- On the lead screw of a syringe pump, this part sets the belt pulley at its distance from the ball bearing.
- It slides on a 5.94 mm journal and turns with it, at up to 150 rpm.
- Datum: the bearing's face on the pulley side. The inner ring is 10.2 mm across; the outer ring begins at 10.3 mm and stands still.
- At the datum the journal is still the bearing's seat, 6.003 mm across; it tapers to 5.94 mm over the first 1 mm toward the pulley.
- The belt's middle must run 7 mm from the datum. The pulley's near face lies 4.5 mm closer than that, and its flange is 24.8 mm across.
- A fixed wall reaches 1.5 mm from the datum, with a 15 mm hole round the journal.
- Load: a hand pulling on the engaged pusher, up to 20 N along the screw.
- Sheltered inside a block; 1,500 a year.

The length follows from the belt: 7 − 4.5 = 2.5 mm. That also carries the pulley's flange 1 mm clear of the fixed wall, which it would rub without the spacer.

The outside is 9 mm. It must press on the inner ring only, and this stays 0.6 mm inside that ring's edge. It also leaves 3 mm all round in the wall's 15 mm hole.

With the outer edges chamfered 0.2 mm, about 29 mm² of each face is in contact. A 20 N pull gives 0.7 MPa, so strength decides nothing. I turn the ring from free-cutting brass bar: bore, chamfer, part off. The two flat faces set the pulley's place, so the bore must pass the bearing's seat. A 6.00 mm bore has 0.06 mm of play on the 5.94 mm journal, yet its sharp edge catches on the taper from the 6.003 mm seat, about 0.05 mm before the face meets the inner ring. So the bore is 6.1 mm, which clears the seat by about 0.1 mm. The ring can then sit 0.05 mm off centre, still over 0.5 mm inside the inner ring's edge.

The model, in build123d:

```python
"""Pulley spacer. It sets the pulley in line and backs the bearing's inner ring"""

from build123d import *

LEFT = -81
BEARING_W = 6
BEARING_IN = 2
JOURNAL = 6
SCREW_X = LEFT - BEARING_IN
BELT_X = -96
SPACER_D, SPACER_L = 9, SCREW_X - BEARING_W - BELT_X - 4.5
MIN = Align.MIN
MID = Align.CENTER
UP = (MID, MID, MIN)
bore = JOURNAL + 0.1  # passes the bearing's seat, 6.003 across, so that the face meets the inner ring
outside = SPACER_D
length = SPACER_L
edge = 0.2

with BuildPart() as ring:
    Cylinder(outside / 2, length, align=UP)
    if edge:
        chamfer(ring.edges().filter_by(GeomType.CIRCLE), edge)
    Cylinder(bore / 2, length, align=UP, mode=Mode.SUBTRACT)

result = ring.part
```
